- Holds down the forward port corner of a boat's lid, which has latches at its two aft corners only. They pull outward, aft and down with about 50 N each; a stop at the opening's aft edge keeps the lid from sliding aft.
- The lid is 4 mm plastic, curved, and rests on a soft seal that lifts it with 75 N in all. Its long sides must not bow up, and it must find its place when laid on.
- Datum: x from the centre plane, y aft from the opening's forward edge. That edge is straight out to x = 139. The opening's side then runs from (147, 0) to (226, 112) and straight aft to y = 322, with corners rounded by 14 mm.
- The deck round the opening is 5 mm thick, and the lid's underside lies 5.6 mm above it.
- One M3 screw comes down through the lid at x = 130, y = 29.
- The lid comes off by hand. Spray and sun.
- Ten a year.

With no latch at this corner, a hook has to catch as the lid is slid home. It reaches 13 mm under the opening's forward edge, with its upper face falling forward at 30 degrees, so the lid wedges down as it is pushed forward. The aft stop then keeps it there, and with its tail lifted the lid draws off up and aft by hand. It is 36 mm wide, from x = 102 to 138, all on the straight part of the edge, and about 9 mm thick below it.

The same piece runs on aft as a rib, 8 mm wide and 20 mm deep, as far as y = 289. It stiffens the lid's side against the seal. As it hangs below the deck with 1.5 mm of play to the opening's side, it also centres the lid.

Its top copies the lid's underside, less 0.1 mm for adhesive, and a heat-set insert takes the M3 screw. That curved face, at ten a year, makes it a printed PA12 piece.

The part in build123d (millimetres):

```python
"""Port lid tongue, drawn in its place on the boat: the opening's forward edge, the brief's y = 0, lies at y = -179 here, and z is the height over the keels.
The canopy is the deck round the opening."""

import functools
import math
from bisect import bisect
from collections import namedtuple
from build123d import *

WALL = 5
LID_WALL = 4
GLUE = 0.1
DRAFT, RAISED_DRAFT = math.tan(math.radians(1.1)), math.tan(math.radians(3))
BODY_Y = -30  # the middle of its plan
BODY_PLAN = [(0, -420), (60, -420), (115, -413), (152, -390), (173, -345), (200, -305), (243, -272), (281, -228), (307, -170), (316, -100), (316, -20),
             (316, 70),
             (316, 150), (316, 220), (297, 282), (242, 322), (165, 348), (85, 360), (0, 362)]  # control polygon of the port half
CROWN = [(-430, 430), (-340, 436), (-250, 439), (-140, 443), (-40, 442), (60, 429), (190, 390), (285, 357), (380, 334)]  # y, height on the centre plane
CAMBER_HALF, CAMBER_FULL = 345, (2.1, 1.15)  # its sections lie between an ellipse and a parabola
RIM_NOSE, RIM_SIDE, RIM_TAIL = 354, 259, 310  # the canopy's lower edge
ARCH = [(0, 1), (100, 0.97), (165, 0.8), (215, 0.4), (255, 0.08), (282, 0), (340, 0)]  # x, share of the rim's rise
FLOOR_Z, FLOOR_HALF, LAND_X, LAND_Z = 292, 170, 266, 249  # the belly's flat floor, and its lands over the hulls
RAMP_FORE, RAMP_AFT = -190, 285  # the floor is flat between these
BODY_LAP, BELLY_ROUND = 12, 1.2  # BELLY_ROUND: width of its rounded edge over the drop
BELLY_DROP = [(0, 10), (130, 10), (200, 17), (240, 18), (285, 10), (340, 10)]  # x, how far its rounded edge hangs under the canopy's
CANOPY_ROUND = [(-430, 56), (-380, 56), (-200, 40), (0, 24), (380, 24)]  # y, width of its rounded edge
LID_GAP = 5.6
LID_PLAN = [(160, -205), (252, -75), (252, 152), (194, 228)]  # corners of the port half
LID_CORNER, MARGIN = 40, 26  # MARGIN: by how much a cover overlaps its opening
RIDGE_ACROSS = [(0, 0), (100, 0), (124, 1), (148, 1), (180, 0), (300, 0)]
RIDGE_ALONG = [(-260, 0), (-178, 0), (-90, 8), (30, 13), (125, 16), (200, 0), (300, 0)]
TONGUE_SLOPE = 30
LID_TONGUE = (102, 138)
TONGUE_SCREW = (130, -150)
LID_RIB, LID_RIB_PLAY, LID_RIB_AFT = (8, 20), 1.5, 110


def curve(table):
    """A smooth function through the pairs of a table, which never overshoots them."""
    xs, vs = zip(*table)
    rates = [(v - u) / (b - a) for a, b, u, v in zip(xs, xs[1:], vs, vs[1:])]
    slopes = [rates[0], *(2 * p * q / (p + q) if p * q > 0 else 0 for p, q in zip(rates, rates[1:])), rates[-1]]

    def value(x):
        k = min(max(bisect(xs, x) - 1, 0), len(rates) - 1)
        h = xs[k + 1] - xs[k]
        t = (x - xs[k]) / h
        return (1 + 2 * t) * (1 - t) ** 2 * vs[k] + t * (1 - t) ** 2 * h * slopes[k] + t * t * (3 - 2 * t) * vs[k + 1] + t * t * (t - 1) * h * slopes[k + 1]

    return value


def lifted(surface, t, s, by):
    """The point of a surface at t (anticlockwise round it) and s (from its middle to its rim), moved along the normal that points up in the middle."""
    here = Vector(surface(t, s))
    if not by:
        return here
    round_it, out = Vector(surface(t + 1e-3, s)) - Vector(surface(t - 1e-3, s)), Vector(surface(t, s + 1e-3)) - Vector(surface(t, s - 1e-3))
    return here + out.normalized().cross(round_it.normalized()).normalized() * by


PLAN_POINTS = BODY_PLAN + [(-x, y) for x, y in BODY_PLAN[-2:0:-1]]
crown, arch, belly_drop, canopy_round, ridge_across, ridge_along = map(curve, (CROWN, ARCH, BELLY_DROP, CANOPY_ROUND, RIDGE_ACROSS, RIDGE_ALONG))


def plan(t, inset=0):
    """The body's outline from above, a B-spline that starts at the nose."""
    k, u = math.floor(t), t % 1
    near = [PLAN_POINTS[(k + i) % len(PLAN_POINTS)] for i in (-1, 0, 1, 2)]
    x, y, dx, dy = (sum(w * p[i] for w, p in zip(weights, near)) / 6 for weights in (
        ((1 - u) ** 3, 3 * u ** 3 - 6 * u * u + 4, -3 * u ** 3 + 3 * u * u + 3 * u + 1, u ** 3),
        (-(1 - u) ** 2, 3 * u * u - 4 * u, -3 * u * u + 2 * u + 1, u * u)) for i in (0, 1))
    return x - inset * dy / math.hypot(dx, dy), y + inset * dx / math.hypot(dx, dy)


def rim(x, y):
    """The height of the canopy's lower edge."""
    aft = (y - BODY_PLAN[0][1]) / (BODY_PLAN[-1][1] - BODY_PLAN[0][1])
    return RIM_SIDE + (RIM_NOSE + (RIM_TAIL - RIM_NOSE) * aft - RIM_SIDE) * arch(abs(x))


def dome(x, y):
    """The height of the canopy, before its edge is rounded."""
    return RIM_SIDE + BODY_LAP + (crown(y) - RIM_SIDE - BODY_LAP) * (1 - (abs(x) / CAMBER_HALF) ** CAMBER_FULL[0]) ** (1 / CAMBER_FULL[1])


floor_across = curve([(0, FLOOR_Z), (FLOOR_HALF, FLOOR_Z), ((FLOOR_HALF + LAND_X) / 2, (FLOOR_Z + LAND_Z) / 2 + 2), (LAND_X, LAND_Z), (340, LAND_Z)])


def roof(x, y, share):
    """The height of the belly, which is the roof of the litter tunnel: it flares up to the mouth and to the tail."""
    way = (y - BODY_Y) / share + BODY_Y  # where the ray from the middle meets the outline
    start = RAMP_FORE if y < BODY_Y else RAMP_AFT
    past = max((y - start) * math.copysign(1, start), 0)
    return floor_across(abs(x)) + (rim(x, y) - belly_drop(abs(x)) - floor_across(abs(x))) * (past / max(abs(way - start), 40)) ** 2


def body_surface(name):
    """The "canopy" or the "belly": s runs to 1 over the top, to 2 round the edge, and to 3 along the lap."""
    canopy = name == "canopy"

    def surface(t, s):
        along = max(s - 2, 0) * BODY_LAP
        x, y = plan(t, (BODY_LAP - along) * RAISED_DRAFT if canopy else (BODY_LAP - along) * DRAFT + WALL + GLUE + BODY_LAP * RAISED_DRAFT)
        knee = 1 - (canopy_round(y) if canopy else BELLY_ROUND * belly_drop(abs(x))) / math.hypot(x, y - BODY_Y)
        turn = min(max(s - 1, 0), 1) * math.pi / 2
        share = 0.12 + (knee - 0.12) * min(s, 1) + (1 - knee) * math.sin(turn)
        x, y = x * share, BODY_Y + (y - BODY_Y) * share
        edge = rim(x, y) + (BODY_LAP - along if canopy else along)
        return x, y, edge + ((dome(x, y) if canopy else roof(x, y, share)) - edge) * math.cos(turn)

    return surface


def raised(height, x, y, by):
    """The height at x, y of a surface that lies so far above another, measured square to it."""
    u, v = x, y
    for _ in range(8):
        normal = Vector(height(u - 0.1, v) - height(u + 0.1, v), height(u, v - 0.1) - height(u, v + 0.1), 0.2).normalized()
        u, v = (u + x - by * normal.X) / 2, (v + y - by * normal.Y) / 2
    return height(u, v) + by * normal.Z


def lid_middle(x, y):
    """The middle of the lid's wall: the canopy's crown with two ridges on it."""
    slope = math.hypot(dome(x + 0.5, y) - dome(x - 0.5, y), dome(x, y + 0.5) - dome(x, y - 0.5))
    return dome(x, y) + (LID_GAP + LID_WALL / 2) * math.hypot(1, slope) + ridge_across(abs(x)) * ridge_along(y)


LID_STATIONS = [0, 30, 58, 78, 90, 98, 104, 111, 118, 124, 131, 140, 148, 156, 165, 174, 182, 192, 206, 222, 238, 252, 266, 278]


@functools.cache
def under_lid(by=0):
    """The solid under the lid's outer face, grown by so much."""
    xs, sections = [-x for x in LID_STATIONS[:0:-1]] + LID_STATIONS, []
    for y in range(-240, 261, 20):
        top = Edge.make_spline([(x, y, raised(lid_middle, x, y, by + LID_WALL / 2)) for x in xs], parameters=xs)
        corners = [top @ 1, (xs[-1], y, RIM_SIDE), (xs[0], y, RIM_SIDE), top @ 0]
        sections.append(Wire([top, *(Edge.make_line(a, b) for a, b in zip(corners, corners[1:]))]))
    return Solid.make_loft(sections)


def lid_outline(inset=0):
    with BuildSketch() as outline:
        Polygon(*LID_PLAN, *[(-x, y) for x, y in LID_PLAN[::-1]], align=None)
        fillet(outline.vertices(), LID_CORNER)
        if inset:
            offset(amount=-inset)
    return outline.sketch


def prism(outline, low=RIM_SIDE + 10, high=520):
    """An upright prism over an outline."""
    return Solid.extrude(Pos(0, 0, low) * outline.face(), (0, 0, high - low))


def facing(origin, way, x_way=None):
    """A plane that faces one way, with its x as near another as can be."""
    way = Vector(way).normalized()
    return Plane(origin=origin, x_dir=x_way and Vector(x_way) - way * way.dot(Vector(x_way)), z_dir=way)


def seat(surface, starts, near, free, x_way):
    """The plane that touches a surface where a line through a near point, along the axis named free, meets it."""
    i, j = (k for k in range(3) if "XYZ"[k] != free)
    t, s = min(starts, key=lambda start: math.dist(surface(*start), near))
    for _ in range(12):
        here, beside, beyond = surface(t, s), surface(t + 1e-4, s), surface(t, s + 1e-4)
        (a, b, e), (c, d, f) = ((beside[k] - here[k], beyond[k] - here[k], near[k] - here[k]) for k in (i, j))
        t, s = t + 1e-4 * (e * d - b * f) / (a * d - b * c), s + 1e-4 * (a * f - e * c) / (a * d - b * c)
    return facing(surface(t, s), lifted(surface, t, s, 1) - Vector(surface(t, s)), x_way)


BODY_STARTS = [(t, s / 6) for t in range(len(PLAN_POINTS)) for s in range(1, 17)]


@functools.cache
def on_canopy(x, y, x_way=(1, 0, 0)):
    return seat(body_surface("canopy"), BODY_STARTS, (x, y, dome(x, y)), "Z", x_way)


def touching(height, x, y, x_way=(1, 0, 0)):
    """The plane that touches a surface which is given by its height."""
    return facing((x, y, height(x, y)), (height(x - 0.5, y) - height(x + 0.5, y), height(x, y - 0.5) - height(x, y + 0.5), 1), x_way)


def on_lid(x, y):
    return touching(lid_middle, x, y).offset(LID_WALL / 2)


Bore = namedtuple("Bore", "plane d depth sink pitch", defaults=(0, 0))
INSERT_LONG, INSERT_HOLE = {3: 4, 4: 6, 5: 8}, {3: 4, 4: 5.6, 5: 6.4}  # heat-set inserts, and their catalogue holes


def drills(bores):
    """What the drills take out."""
    solids = []
    for bore in bores:
        r, rim_r = bore.d / 2, max(bore.sink, bore.d) / 2
        corners = [(0, 1), (rim_r + bool(bore.sink), 1), *[(r, r - rim_r)] * bool(bore.sink), (r, -bore.depth), (0, -bore.depth)]
        solids.append(bore.plane * Solid.revolve(Face(Wire.make_polygon([(x, 0, z) for x, z in corners])), 360, Axis.Z))
    return solids


def insert_hole(plane, d, lead=0):
    """The blind hole for a heat-set insert whose mouth is at the plane, and the way to it."""
    cuts = drills([Bore(plane, INSERT_HOLE[d], INSERT_LONG[d] + 2)])
    return cuts + drills([Bore(plane.offset(lead), INSERT_HOLE[d] + 1, lead - 0.5)]) if lead else cuts


TONGUE_SEATS = [on_lid(s * TONGUE_SCREW[0], TONGUE_SCREW[1]) for s in (1, -1)]
TONGUE_INSERTS = [plane.offset(-LID_WALL - 0.4) for plane in TONGUE_SEATS]
LID_EDGE_Y = LID_PLAN[0][1] + MARGIN


def tongue_root(x, edge_y):
    """Where the lower edge of an opening bears on a tongue."""
    edge = on_canopy(x, edge_y)
    return Vector(x, edge_y, edge.origin.Z - WALL / edge.z_dir.Z - GLUE)


def tongue(xs, edge_y, way, long):
    """The wedge that hooks under an opening's edge, before it is fitted to its cover. way: 1 if the cover lies aft of that edge."""
    slope, (start, end) = math.tan(math.radians(TONGUE_SLOPE)), (tongue_root(x, edge_y) for x in xs)
    side = ((-13, -13 * slope), (-13, -13 * slope - 4), (8, -8), (long, -2), (long, long * slope))
    return Solid.extrude(Face(Wire.make_polygon([start + (0, way * y, up) for y, up in side])), end - start)


@functools.cache
def make_port_lid_tongue():
    """Hooks a forward corner of the lid down, and runs on aft as a rib that stiffens the lid's side and centres it in the opening."""
    with BuildSketch(mode=Mode.PRIVATE) as rib:
        add(lid_outline(MARGIN + LID_RIB_PLAY))
        add(lid_outline(MARGIN + LID_RIB_PLAY + LID_RIB[0]), mode=Mode.SUBTRACT)
        with Locations((LID_TONGUE[1] - 2, LID_RIB_AFT)):
            Rectangle(200, 400, align=(Align.MIN, Align.MAX), mode=Mode.INTERSECT)
    with BuildPart() as hook:
        add(prism(rib.sketch, RIM_SIDE + 60))
        add(Pos(0, 0, -LID_RIB[1]) * under_lid(-LID_WALL), mode=Mode.SUBTRACT)
        add(tongue(LID_TONGUE, LID_EDGE_Y, 1, 42))
        add(under_lid(-LID_WALL - GLUE), mode=Mode.INTERSECT)
        add(insert_hole(TONGUE_INSERTS[0], 3), mode=Mode.SUBTRACT)
    return hook.part


result = make_port_lid_tongue()
```
